- Job: the swivel pin of the nose caster on a robot vacuum cleaner. It holds the fork to the chassis, and the owner pulls it out by hand to clear hair.
- Datum: heights from the floor, on the swivel axis.
- Fork: a bore of about 4.2 mm from z 25 to 33, opening below into the wheel's pocket. The fork itself bears on the chassis at z 33, so the stem carries no weight.
- Chassis socket: a bore of 4.45 mm at z 33, narrowing to 4.1 at z 52. From z 44 up it is slit into two sprung halves with a bead 3.4 mm across, from z 52.7 to 53.7, whose flanks slope out to 4 mm across at z 52.2 and 4.2 at z 54.4; they end at z 56.5.
- Load: 33 N sideways at the wheel, 25 mm below the socket's mouth.
- Wet floors now and then.
- Quantity: 500,000 a year.

The sideways push settles the material: 33 N x 25 mm = 825 N mm, which on a 4 mm pin is about 130 MPa. Steel takes that easily; a plastic pin of this size would not.

The stem is a plain 4 mm shank with a 7 mm head, 1.6 mm thick, which sits 0.2 mm below the fork's bore so that the fork swivels freely. A groove, 3.3 mm across and 2.2 mm long, starts at z 52.1 for the socket's bead. With its flanks the bead is 2.0 mm long where it is 4 mm across, so the lower edge of a 1.8 mm groove from z 52.5 would overlap it by 0.18 mm a side and keep the halves sprung open. This one clears the bead by at least 0.07 mm at each end. The tip tapers to 2.8 mm over its last millimetre and spreads the sprung halves as it goes in.

At this volume it is headed from wire in two blows, with no waste from turning. The groove is rolled, and zinc plating keeps off rust from damp floors.

The model, in build123d:

```python
"""Caster stem."""

from build123d import *

caster_stem_d, caster_stem_z, caster_groove, stem_head = 4, (25, 57.5), (3.3, 52.1, 54.3), (7, 1.6)


def outline(*corners):
    """A closed outline through corners (x, y), or (x, y, radius) where it is rounded."""
    face = Face(Wire.make_polygon([corner[:2] for corner in corners]))
    for x, y, radius in (corner for corner in corners if len(corner) == 3 and corner[2]):
        face = face.fillet_2d(radius, [face.vertices().sort_by_distance((x, y, 0))[0]])
    return Sketch([face if face.normal_at().Z > 0 else -face])


def turned(*corners):
    """Adds a profile of corners (r, z) revolved about z."""
    add(Solid.revolve(outline(*corners).face().moved(Plane.YZ.location), 360, Axis.Z))


r, (low, high), (groove_d, groove_low, groove_high) = caster_stem_d / 2, caster_stem_z, caster_groove
head_r, head_z, neck_z = stem_head[0] / 2, low - 0.2 - stem_head[1], low - 0.2
with BuildPart() as stem:
    turned((0, head_z), (head_r, head_z, 0.4), (head_r, neck_z, 0.4), (r, neck_z), (r, groove_low), (groove_d / 2, groove_low), (groove_d / 2, groove_high), (r, groove_high), (r, high - 1), (r - 0.6, high), (0, high))

result = stem.part
```
